- Cross member behind the wearer's waist in a walking exoskeleton. It joins the left and right hip frames and carries the battery box.
- Datum: the wearer's middle plane.
- A 20.8 mm square spigot enters from each side. At the narrowest setting the spigots' shoulders stand 159.3 mm from the middle; at the widest their tips stand 134.5 mm from it.
- Each spigot has vertical holes for M4 bolts every 10 mm. Two bolts a side must hold at every setting, with holes 141 and 151 mm from the middle lining up at all of them.
- The battery box hangs behind, on M5 screws 60 mm either side of the middle. They enter hexagon spacers, 10 mm across flats, that run forward to the waist shell.
- Load: opposed hip torques twist the bar with 64 N m.
- Indoor use, against clothing. 20 a year.

Twist is the main load, so the section is closed: 25 × 25 mm square tube with 2 mm walls. Its 21 mm inside leaves the spigots 0.2 mm of play. The shear is 64,000/(2 × 23² × 2) = 30 MPa in the plain wall, little for 6061-T6, which yields near 275 MPa. Stock tube needs little more than sawing and drilling.

The length is 318 mm. At the narrowest setting each end then stops 0.3 mm short of the spigot's shoulder, and at the widest 24.5 mm of spigot is still inside.

Two 4.5 mm holes a side pass through top and bottom, 141 and 151 mm from the middle, so the bolts draw the walls onto the spigot. At 60 mm the rear wall has a 5.5 mm screw hole and the front wall a 12 mm one. The spacer's corners, 11.5 mm across, pass through the larger hole and the spacer seats on the rear wall, so its screw cannot crush the tube.

The part in FreeCAD (millimetres):

```python
"""Rear waist bar. x to the wearer's left, y up, z forward."""

import FreeCAD as App
import Part
from FreeCAD import Vector


def level(spots, z):
    return [Vector(x, y, z) for x, y in spots]


UP, DOWN = Vector(0, 0, 1), Vector(0, 0, -1)
CLEARANCE = {3: 3.4, 4: 4.5, 5: 5.5, 6: 6.6}
TUBE_W = 25
TUBE_WALL = 2
TUBE_HALF = 159
TUBE_BOLTS = (141, 151)
BACK_SPACER_Y = 60


def drill(piece, *tables):
    """Cuts tables of holes into the piece."""
    for d, spots, into, depth in tables:
        for spot in spots:
            piece = piece.cut(Part.makeCylinder(d / 2, depth, spot, into))
    return piece


BACK_SPACERS = [(-BACK_SPACER_Y, 0), (BACK_SPACER_Y, 0)]
TUBE_BOLT_HOLES = (CLEARANCE[4], [Vector(x * hand, TUBE_W / 2, TUBE_W / 2) for x in TUBE_BOLTS for hand in (1, -1)], Vector(0, -1, 0), TUBE_W)
TUBE_HOLES = [TUBE_BOLT_HOLES, (CLEARANCE[5], level(BACK_SPACERS, 0), UP, TUBE_WALL), (12, level(BACK_SPACERS, TUBE_W), DOWN, TUBE_WALL)]

tube = Part.makeBox(2 * TUBE_HALF, TUBE_W, TUBE_W, Vector(-TUBE_HALF, -TUBE_W / 2, 0))
tube = tube.makeFillet(TUBE_WALL, [e for e in tube.Edges if e.BoundBox.XLength > TUBE_HALF])
bore = TUBE_W - 2 * TUBE_WALL
tube = tube.cut(Part.makeBox(2 * TUBE_HALF, bore, bore, Vector(-TUBE_HALF, -bore / 2, TUBE_WALL)))
tube = drill(tube, *TUBE_HOLES)

result = tube
Part.show(result)
```
